- Right shin of a toy robot. In another model of the kit the same piece is a segment of a ring.
- Datum: the upper hip peg, where it leaves the hip's flat front face. Sizes in mm.
- Hip: two 2.0 pegs, 2.8 long, pointing forward, the second 7.4 below the first.
- Foot: two 2.0 pegs, 2.8 long, pointing back, 1.8 outboard, at 4.6 above and 3.7 below; the foot's face sits 3.0 ahead of the hip's. They stand on a bar from 0 to 3.6 outboard, 7.2 above to 21.8 below. The bar slants forward and is out through the ring's front by 19 below. The toes lie ahead of the ring, 0.45 from it at the closest, from 19.7 to 33.3 below and from 2.3 inboard to 7.7 outboard.
- Ring: outer radius 32.2, centre 20.4 behind the hip's face and 2.2 below the datum.
- Room: body 11 inboard, a box on the arm 13.7 outboard, chest 26 above, floor 35 below. The leg swings 9° each way.
- Joints hold 15 N and come apart by hand. Each peg has a 1.9 core and four lands that measure 2.04 across, to grip a 2.0 socket.
- 100,000 a year.

The ring fixes the front skin as an arc of 32.2 mm radius, and hip and foot meet 9 to 12 mm behind it. I make the leg a channel, open to the back: a curved skin with two cheeks, 15.8 mm wide, with 1.4 mm walls. It is light to swing, and it draws from an ABS mould front to back.

Inside stands a floor exactly 3.0 mm thick, the distance between the two faces. Hip pegs enter it from behind and foot pegs from the front. The pegs are staggered, so all four sockets can go right through and still keep 2.1 mm between neighbours.

A window in the skin lets the foot's bar reach the floor, with about 1 mm to spare at its sides. Beside the hip, the cheeks end just ahead of its face, by 0.2 mm at the closest, so the floor seats first.

A slotted tab reaches inboard and stops 0.8 mm from the body. It, the lugs and the pad on the shin belong to the ring.

The model, in CadQuery:

```python
"""Leg right. The origin is on the hip's axis, in the robot's middle plane; -Y is forward, +Z up and -X outboard.
The brief's datum lies at (-27.8, -10.4, -6.2). The leg is drawn as its left twin at +X, and mirrored at the end."""

import math
import cadquery as cq

WALL, DRAFT, LEAD_IN = 1.4, 1.0, 0.3
SHUT_OFF = 3
SMALL_PEG = 2.0
PEG_LENGTH = 3.0
SCRIBE, SCRIBE_DEPTH = 0.6, 0.3      # moulded panel lines
LEG_SEAT_Y, LEG_FLOOR_Y = -10.4, -13.4
HIP_PEGS, FOOT_PEGS = [(27.8, -6.2), (27.8, -13.6)], [(29.6, -1.6), (29.6, -9.9)]      # (x, z)
LEG_X, LEG_RING, LEG_RING_CENTRE = (24.7, 40.5), 32.2, (10, -8.4)
LEG_SIDE = [(-26, 15.6), (-9.6, 15.6), (-10.6, 7), (-11.4, -1.2), (-10.6, -8), (-10.9, -18.3), (-3, -25.9), (-3.4, -27.8), (-9.3, -35), (-26, -35)]
LEG_WINDOW = [(28.8, 11), (37, 11), (37, 7.4), (33, 7.4), (33, 2), (32.6, -13.4, 0.5), (37.6, -14, 1.5), (37.6, -25.8, 2), (26.7, -25.8), (26.7, 1.6), (28.8, 4.4)]
LEG_NOTCH, LEG_FLOOR, SHIN_PAD, LEG_TAB = (31, 34.2, 12.8, 17), (26, 31.9, -16, 0.6), (34.2, 38.6, -12.6, -4.2), (17.6, 25.7, 2.4, 7.2)
LEG_SEAMS, SHIN_LINES, CHEEK_TAB = (-2.6, -19.6, -29), (-7, -11), (39.1, 40.2, -7, -1.4)
LEG_TAB_Y, LEG_LUGS = -12.6, [(27.2, 28.5, 4.6, 8.2), (33.3, 35.4, 3.2, 7)]
Z = cq.Vector(0, 0, 1)


def rect(u0, u1, v0, v1, r=0):
    return [(u0, v0, r), (u1, v0, r), (u1, v1, r), (u0, v1, r)]


def centred(u, v, width, height, r=0):
    return rect(u - width / 2, u + width / 2, v - height / 2, v + height / 2, r)


def sketch(outline, level, inset=0.0):
    """The (x, z) outline with its corner radii, drawn at y = level and set in all round."""
    points = [cq.Vector(p[0], p[1], 0) for p in outline]
    hand = math.copysign(1, sum(a.cross(b).z for a, b in zip(points, points[1:] + points[:1])))
    corners = []
    for k, point in enumerate(points):
        into, onward = (point - points[k - 1]).normalized(), (points[(k + 1) % len(points)] - point).normalized()
        point = point + Z.cross(into + onward) * (hand * inset / (1 + into.dot(onward)))
        turn = math.atan2(into.cross(onward).z, into.dot(onward))
        radius = outline[k][2] if len(outline[k]) > 2 else 0
        radius = radius and max(radius - inset * hand * math.copysign(1, turn), 0.15)
        reach, rise = radius * math.tan(abs(turn) / 2), radius * (1 / math.cos(turn / 2) - 1)
        arc = [point - into * reach, point + (onward - into).normalized() * rise, point + onward * reach] if radius else [point]
        corners.append([cq.Vector(p.x, level, p.y) for p in arc])
    edges = []
    for corner, following in zip(corners, corners[1:] + corners[:1]):
        if len(corner) == 3:
            edges.append(cq.Edge.makeThreePointArc(*corner))
        edges.append(cq.Edge.makeLine(corner[-1], following[0]))
    return cq.Wire.assembleEdges(edges)


def prism(outline, start, end, inset=0.0, draft=DRAFT):
    """The outline drawn out along Y from start to end, where it is narrower by the draft."""
    narrow = inset + abs(end - start) * math.tan(math.radians(draft))
    ends = [sketch(outline, start, inset), sketch(outline, end, narrow)]
    return cq.Workplane(obj=cq.Solid.makeLoft(ends, ruled=True))


def socket(at, way, d=SMALL_PEG, depth=PEG_LENGTH + 0.1, lead_in=LEAD_IN * 0.7, clear=0.3):
    """A peg's hole with its lead-in, from at towards +Y (way 1) or -Y (way -1)."""
    return (
        cq.Workplane(cq.Plane(origin=at, xDir=(1, 0, 0), normal=(0, 0, way)))
        .polyline([(0, -clear), (d / 2 + lead_in, -clear), (d / 2 + lead_in, 0), (d / 2, lead_in), (d / 2, depth), (0, depth)])
        .close()
        .revolve(360, (0, 0, 0), (0, 1, 0))
    )


def ring(inset):
    return cq.Workplane("YZ", origin=(LEG_X[0] - 10, *LEG_RING_CENTRE)).circle(LEG_RING - inset).extrude(40)


def channel(inset):
    """The leg's stretch of the ring, or the body that lies that far under its skin."""
    return prism(rect(*LEG_X, -50, 50), -2, -26, inset=inset).intersect(ring(inset))


def leg_window():
    return prism(LEG_WINDOW, -24, LEG_FLOOR_Y, draft=0.6)


def leg_floor():
    """The block that is left as a floor behind the window; its sides lean for the shut-off."""
    return prism(rect(*LEG_FLOOR, 0.4), LEG_SEAT_Y, -24, draft=-SHUT_OFF)


def leg_land():
    """The room behind the slotted tab, up to the wall's rim. It turns the wall's draft round, so that the core draws, and its other sides lean for the shut-off."""
    to_rim = -2 - LEG_TAB_Y
    depth, length = to_rim * math.tan(math.radians(DRAFT)) + 0.01, to_rim + 0.1
    floor, lean = (length * math.tan(math.radians(angle)) for angle in (0.6, SHUT_OFF))
    x, z = LEG_X[0], sum(LEG_TAB[2:]) / 2
    reach, half = LEG_TAB[1] - LEG_TAB[0], (LEG_TAB[3] - LEG_TAB[2] + 0.1) / 2
    ends = [
        sketch(rect(x - reach, x + depth, z - half, z + half), LEG_TAB_Y),
        sketch(rect(x - reach - lean, x + depth + floor, z - half - lean, z + half + lean), LEG_TAB_Y + length),
    ]
    return cq.Workplane(obj=cq.Solid.makeLoft(ends, ruled=True))


def make_leg_left():
    """The left twin, a segment of the ring: a channel that is open to the back."""
    inner, outer = LEG_X
    side = cq.Workplane("YZ", origin=(inner - 1, 0, 0)).polyline(LEG_SIDE).close().extrude(outer - inner + 2)
    leg = (
        channel(0)
        .edges("not %LINE")
        .filter(lambda e: e.Length() > 30)
        .chamfer(0.7)
        .intersect(side)
    )
    for z in LEG_SEAMS:
        line = prism(rect(inner - 1, outer + 1, z - SCRIBE * 0.7, z + SCRIBE * 0.7), -25, -2.5, draft=0.6)
        leg = leg.cut(line.cut(channel(SCRIBE_DEPTH)))
    for z in SHIN_LINES:
        leg = leg.cut(prism(centred(inner + 9, z, 14, SCRIBE), -25, -18).cut(ring(SCRIBE_DEPTH)))
    leg = leg.cut(channel(WALL))
    leg = leg.union(prism(rect(*CHEEK_TAB), -12, -8.8))

    # Floor behind the window, with the sockets for hip and foot
    leg = leg.union(leg_floor().intersect(ring(0.8)))
    leg = leg.cut(leg_window())
    leg = leg.cut(prism(rect(*LEG_NOTCH), -18, -8))
    for x, z in HIP_PEGS:
        leg = leg.cut(socket((x, LEG_SEAT_Y, z), -1))
    for x, z in FOOT_PEGS:
        leg = leg.cut(socket((x, LEG_FLOOR_Y, z), 1))

    # Shin pad, lugs and the slotted tab that join the ring in the other models
    leg = leg.union(prism(rect(*SHIN_PAD, 0.8), -18, -25).intersect(ring(-0.5)).cut(ring(0.6)))
    for lug in LEG_LUGS:
        leg = leg.union(prism(rect(*lug), -14, -25).intersect(ring(-1.8)).cut(ring(0.6)))
    leg = leg.cut(leg_land())
    leg = leg.union(prism(rect(*LEG_TAB, 0.5), LEG_TAB_Y, LEG_TAB_Y - WALL))
    return leg.cut(prism(rect(19.6, 21, 3.5, 6.1), -14.5, -12))


result = make_leg_left().mirror("YZ")
```
